On the drive of a 10 kV load-break switch a strong spring snaps the rotor open or shut, and this pin both takes the spring's pull and shows the crew where the blades are. It sits in a 20.2 mm hole of a 12 mm thick disc, 90 mm from the rotor's axis, and swings with it through 60°; measured forward from the disc's rear face, the hook of the spring, of 7 mm wire, pulls sideways with up to 1620 N at 46 mm, and the outer face of a fixed guard with a curved slot 11 mm wide lies at 74 mm. A hand lever turns only 2 mm behind the disc, the switch stands indoors, and 120 pins are needed a year.

The pin is a short cantilever with a signal at its end. The spring pulls 46 - 12 = 34 mm in front of the disc, which makes 1620 x 34 = 55 N·m at the disc's face. In a 20 mm bar that is 70 MPa, a modest stress for S355 beside a weld that is jerked at every stroke. At 14 mm it would be 204 MPa.

Bright 20 mm bar fits the disc's hole as bought, so only the front end is turned. A groove 8 mm wide and 14 mm in diameter keeps the 7 mm hook in place, and a 6 mm collar in front of it stops the hook from jumping off.

Beyond the collar the pin narrows to 8 mm, with 1.5 mm of play on each side in the guard's slot. It is 78 mm long, so the tip stands 4 mm proud and is easily seen in red paint. The rear end is flush with the disc, clear of the lever.

The part in CadQuery (millimetres):

```python
"""Pointer pin. The rotor's crank pin."""

import cadquery as cq

MV_D = 800
FRONT_T = 8
FACE_Y = -MV_D - FRONT_T
DISC_Y, SWITCH_SPRING_Y = (FACE_Y - d for d in (66, 112))  # rear face of the disc, axis of the spring
HOOK_END = 8
SWITCH_PIN = 20
SWITCH_SEAT = (14, 8)
POINTER_D = 8
POINTER_PROUD = 4
DRIVE_D = 140


def pair(apart, middle=0):
    return [middle - apart / 2, middle + apart / 2]


def hook_pin(seat, d, groove, end):
    """Grooved at seat for the spring's hook."""
    r, root, (low, high) = d / 2, groove[0] / 2, pair(groove[1], seat)
    return (
        cq.Workplane("XZ")
        .polyline([(0, 0), (r, 0), (r, low), (root, low), (root, high), (r, high), (r, seat + end), (0, seat + end)])
        .close()
        .revolve(360, (0, 0, 0), (0, 1, 0))
    )


pointer = cq.Workplane("XY").circle(POINTER_D / 2).extrude(DRIVE_D + POINTER_PROUD + DISC_Y - FACE_Y)

result = hook_pin(DISC_Y - SWITCH_SPRING_Y, SWITCH_PIN, SWITCH_SEAT, HOOK_END + 2).union(pointer)
```
